A lifter's square frame also serves as its two vacuum tanks, at 72 kPa below the atmosphere, and this is one of the two opposite sides that carry their ports. It meets two tubes, 50 mm wide and 80 mm deep outside, at right angles, to close a ring 450 mm square. From the middle of its length and depth, two ports enter the outer side 22 mm one way and 116 mm the other, both 13 mm toward the glass, and a drain enters the glass-side face at the middle; each has a 15.8 mm spigot. A baffle welded across the bore, 166 mm from the middle on the side of the 116 mm port, parts this tank from the other. An arm at a corner can bring 2.1 kN m. The firm needs 300 a year.

A tube that carries the arms is already a vessel, so the tank costs only holes and airtight welds. Stock S355 tube of 50 × 80 × 4 mm continues the neighbours' section. If this one side took the arm's whole 2.1 kN m, the stress at the drain hole would be about 135 MPa. The vacuum adds little: its pressure on the 72 mm wide walls bends them by about 12 MPa.

Both ends are sawn at 45 degrees, 450 mm long outside and 350 mm inside. The hollow sections then meet all round, and the air passes into the next tube at the end that has no baffle. Three 16 mm holes are drilled in a jig, two in the outer side and one in the face toward the glass. They are 0.2 mm wider than the spigots, enough to drop the ports in before welding. The 4 mm wall gives those welds enough metal to stay tight.

The model, in build123d:

```python
"""Port tube."""

from build123d import *

RING, RING_W, RING_DEEP, RING_WALL, RING_R = 450, 50, 80, 4, 8
ARM_PLANE = 103  # from the glass to the middle of the tube's depth
TANK_PORTS_X, TANK_PORT_DEPTH = (-22, 116), 90  # along the tube from its middle, and from the glass; the drain is in the face toward the glass
TANK_PORT_SPIGOT = 16
HIGH = (Align.CENTER, Align.CENTER, Align.MAX)


def tube_section(plane, width, height, wall, radius):
    with BuildSketch(plane) as section:
        RectangleRounded(width, height, radius)
        RectangleRounded(width - 2 * wall, height - 2 * wall, radius - wall, mode=Mode.SUBTRACT)
    return section.sketch


def make_frame_tube():
    with BuildPart() as tube:
        extrude(tube_section(Plane.YZ, RING_W, RING_DEEP, RING_WALL, RING_R), RING / 2 + RING_W, both=True)
        for end in (-1, 1):
            split(bisect_by=Plane((end * (RING - RING_W) / 2, 0, 0), z_dir=(-end, 1, 0)))
    return tube.part


blank = make_frame_tube()
with BuildPart() as tube:
    add(blank)
    with BuildSketch(Plane.XZ):
        with Locations([(x, TANK_PORT_DEPTH - ARM_PLANE) for x in TANK_PORTS_X]):
            Circle(TANK_PORT_SPIGOT / 2)
    extrude(amount=-RING_W, mode=Mode.SUBTRACT)
    Cylinder(TANK_PORT_SPIGOT / 2, RING_DEEP, align=HIGH, mode=Mode.SUBTRACT)

result = tube.part
```
